A screw actuator for a robot's leg has its motor lying beside the screw. A housing must enclose both, between a bearing plate at the rear and a nose at the front. 54 are needed a year.

Datum: screw axis, with x toward the motor.

- End plates: 55 x 35 mm, centred at x = 10, with shoulders 141.4 mm apart. Their spigots measure 52.6 x 32.6 mm, 5 mm long at the rear and 2 mm at the front.
- Motor: 22 mm in diameter, at x = 22.4.
- A slider 32.4 mm wide, with flat sides 20 mm high, runs between the side walls and keeps the nut from turning, against 0.3 N m.
- A position strip, 12 mm wide and 120 mm long, is stuck on a flat wall at x = -16.5. A magnet passes over it, so the wall must not be magnetic.
- Tie rods inside draw the end plates together and carry the thrust at the end of the stroke.
- Dust and light rain outside. Fully in view.

Every cross-section along this housing is the same, so it can be a plain length of extruded box section, sawn to 141.4 mm. 6063-T6 extrudes with a clean surface, takes gold anodising well and is not magnetic.

The section is 55 x 35 mm outside, flush with the end plates, with 3 mm corners. It is not a common stock size, so its supply is to be confirmed. The wall is 1 mm. That is enough, because the tie rods carry the end thrust and the slider presses on the sides with only about 0.3 N m/0.020 m = 15 N.

Inside it measures 53 x 33 mm. That leaves 0.2 mm all round the spigots for a film of sealant, and 0.3 mm on each side of the slider. The motor clears the far wall by 3.1 mm. The flat inner wall lies at x = -16.5, where the strip is bonded.

These gaps hold at nominal size only. An extruded section may be about 0.3 mm narrow outside and 0.15 mm thick in each wall, so 0.3 + 2 x 0.15 = 0.6 mm narrow inside. The spigots, with 0.4 mm in all, would then not enter, and the slider, with 0.6 mm, would bind. So the bar is bought first and measured inside, and spigots and slider are milled to keep 0.2 and 0.3 mm a side in it.

There are no holes. Leads, filter and rod all pass through the end plates, so the housing has no opening to seal along its length.

The part in CadQuery (millimetres):

```python
"""Actuator tube. Both ends go onto their spigots with sealant."""

import cadquery as cq

BEARINGS = {  # bore, outside, width, over the inner ring, flange, flange thickness
    "F696": (6, 15, 5, 8.9, 17, 1.2),
    "F6800": (10, 19, 5, 12.9, 21, 1),
    "6801": (12, 21, 5, 14.9, 0, 0),
    "6804": (20, 32, 7, 23.8, 0, 0),
}
BOX_H, BOX_W, BOX_WALL, BOX_R = 55, 35, 1, 3
BOX_X = (BOX_H - BOX_W) / 2  # middle of the box, above the screw
PLATE_Z = 52.8
NOSE_Z = 197
SHIM_T = 0.2
BEARING_PLATE_T = 2 * (BEARINGS["F696"][2] - BEARINGS["F696"][5]) + SHIM_T
PLATE_SPIGOT = 5
MOTOR_Z = PLATE_Z + BEARING_PLATE_T
BOX_Z = MOTOR_Z - PLATE_SPIGOT


def box_outline(inset=0):
    """The actuator's section, or what lies so far inside it."""
    return (
        cq.Sketch()
        .push([(BOX_X, 0)])
        .rect(BOX_H - 2 * inset, BOX_W - 2 * inset)
        .reset()
        .vertices()
        .fillet(BOX_R - inset)
        .reset()
    )


tube = cq.Workplane("XY").placeSketch(box_outline()).extrude(NOSE_Z - BOX_Z)
tube = tube.cut(
    cq.Workplane("XY").placeSketch(box_outline(BOX_WALL)).extrude(NOSE_Z - BOX_Z)
)

result = tube
```
